Three of these on each side of a toy link four leg cranks, so that all turn the same way. Each runs free on a fixed 3 mm steel axle, between a shoulder and a head 2.6 mm apart.

The crank gears on either side are acetal with 22 teeth, module 0.5, 20°, no profile shift, at 9.5 mm from the axle. The middle idler is also driven by one more such gear, 9.5 mm above it. All of these gears start 0.15 mm from the shoulder and are at least 2.5 mm wide.

The drive's clutch slips at 75 mN m on that upper gear, and this part must take it when a leg is held. It turns at about 230 rpm, greased, in both directions. 600,000 a year.

The centre distance leaves 16 teeth, so what remains open is strength. At slip the driving gear pushes with 75 mN m / 5.5 mm = 13.6 N on one tooth. With 2.3 mm of face that is about 13.6/(2.3 × 0.5 × 0.3) = 39 MPa at the root, the highest tooth stress that the drive itself can cause. The roots are rounded with 0.2 mm so that this stress does not peak in a sharp corner.

I choose nylon with 30% glass fibre: nylon for its toughness under such knocks, and because it runs against acetal gears, and the fibre for its strength. Moist nylon is softer, so repeated slipping is to be tested.

Plain nylon is too weak when two legs of one side are twisted against each other by hand. That load passes from crank to crank through the idlers and not through the clutch, until a leg's click at the hip gives at 0.55 N m. With a hip lever of 22.4 mm and a crank of 5.1 mm this is 0.55 N m × 5.1/22.4 = 125 mN m on a crank, 22.8 N on a tooth and about 66 MPa, while moist nylon yields at about 45 MPa. With 30% glass fibre it bears about 100 MPa when moist, 1.5 times that stress. Glass fibre also wears what it runs on, so its wear on the acetal gears and on the axle is to be tested.

The width of 2.3 mm leaves 0.3 mm of end play. The bore is 3.2 mm with a lead-in at both ends. The part is the same from both sides, so it cannot be fitted the wrong way round.

The model, in build123d:

```python
"""Idler, of nylon with 30% glass fibre. Its inner face lies on z = 0, 0.15 mm from the axle's shoulder, with z toward the head; IDLER_X counts from the toy's middle."""

import math
from build123d import *

PLAY = 0.2  # on the diameter of a running fit
MODULE = 0.5
PRESSURE_ANGLE = 20
BACKLASH = 0.12
PINION = 10
IDLER = 16
IDLER_ROOT_R = 0.2
AXLE_D = 3
PINION_TIP_D = 6.1
IDLER_X = (19.6, 21.9)


def upright(face, z0, z1):
    return Solid.extrude(face.translate((0, 0, z0)), (0, 0, z1 - z0))


def teeth(count, shift=0.0):
    """An involute spur gear's outline, with a tooth on +x."""
    alpha, pitch = math.radians(PRESSURE_ANGLE), MODULE * count / 2
    base, root = pitch * math.cos(alpha), pitch - MODULE * (1.25 - shift)
    tip = PINION_TIP_D / 2 if count == PINION else pitch + MODULE * (1 + shift)
    involute = lambda r: math.tan(a := math.acos(min(base / r, 1))) - a
    half = lambda r: (math.pi / 2 + 2 * shift * math.tan(alpha) - BACKLASH / MODULE / 2) / count + involute(pitch) - involute(r)
    spot = lambda k, way, r: Vector(r, 0).rotate(Axis.Z, 360 * k / count + way * math.degrees(half(r)))
    low, edges = max(base, root) if base > root + 0.1 else root, []
    for k in range(count):
        for way in (-1, 1):
            edges.append(Edge.make_three_point_arc(*(spot(k, way, r) for r in (low, (low + tip) / 2, tip))))
            if low > root:
                edges.append(Edge.make_line(spot(k, way, root), spot(k, way, low)))
        edges += [Edge.make_line(spot(k, -1, tip), spot(k, 1, tip)), Edge.make_line(spot(k, 1, root), spot(k + 1, -1, root))]
    return Face(Wire(edges))


def led_in(d, z0, z1, lead=0.3):
    """A bore along z with a lead-in at each end."""
    corners = [(0, z0), (d / 2 + lead, z0), (d / 2, z0 + lead), (d / 2, z1 - lead), (d / 2 + lead, z1), (0, z1)]
    return Solid.revolve(Face(Wire.make_polygon([(r, 0, z) for r, z in corners])), 360, Axis.Z)


def from_inner(faces):
    return [x - faces[0] for x in faces]


with BuildPart() as idler:
    add(upright(teeth(IDLER), *from_inner(IDLER_X)))
    fillet(idler.edges().filter_by(Axis.Z).sort_by_distance((0, 0, 0))[:2 * IDLER], IDLER_ROOT_R)  # roots of the teeth
    add(led_in(AXLE_D + PLAY, *from_inner(IDLER_X), 0.2), mode=Mode.SUBTRACT)

result = idler.part
```
